In a 44.4 V motor, 24 enamelled wires run round an aluminium tube to reach their leads, and their enamel must not rub on the metal. Design what lies between. The tube is 49.5 mm in diameter. Measured along it from the face of the plate that it rises from, the wires use the length from 0 to 5.3 mm, where the wound core begins. The innermost wires touch a radius of 25.1 mm. The leads leave at 0°; wires come to them both ways round, and none crosses 180°. At 0° a window for the leads goes through the plate and cuts a flat into the tube's foot, 0.45 mm deep and 2.6 mm along it. There the wires turn back past the plate's face, and potting paste keeps them off the metal. Nothing moves here, but the winding runs hot, and resin later soaks the whole space. We build 200 motors a year, one piece in each.

Only 0.35 mm lies between the tube and the wires, so a moulded sleeve is out. A strip of aramid card 0.2 mm thick fits with room for glue, stands the heat and takes up resin. It is 5.3 mm wide and fills the length from plate to core, so no wire can slip past its edge onto the metal, except at the leads' window. There the wires do pass its edge, and the potting paste has to keep them off the metal.

The strip is laser cut flat and rolled to the tube, with 0.02 mm left under it for glue. It covers 358°. An overlap would double the thickness and press on the wires, so the ends stop short of each other by 2°, about 0.9 mm. That seam belongs at 180°, where no wire crosses it.

The model, in CadQuery:

```python
"""Band insulator. The plate's face is z = 0. The seam is drawn at 359°; the strip is fitted turned by 181°, which brings it to 180°."""

import cadquery as cq

GLUE_GAP = 0.02
CROSS_T = 5
STATOR_AT = 14.5
WRAP_T = 0.2
WRAP_ARC = 358
CARRIER_AT = CROSS_T
PLATE_T = 4.2
TUBE_D = 49.5
WRAP_R, WRAP_W = TUBE_D / 2 + GLUE_GAP, STATOR_AT - CARRIER_AT - PLATE_T

strip = (
    cq.Workplane("XZ")
    .moveTo(WRAP_R, 0)
    .rect(WRAP_T, WRAP_W, centered=False)
    .revolve(WRAP_ARC, (0, 0, 0), (0, 1, 0))
)

result = strip
```
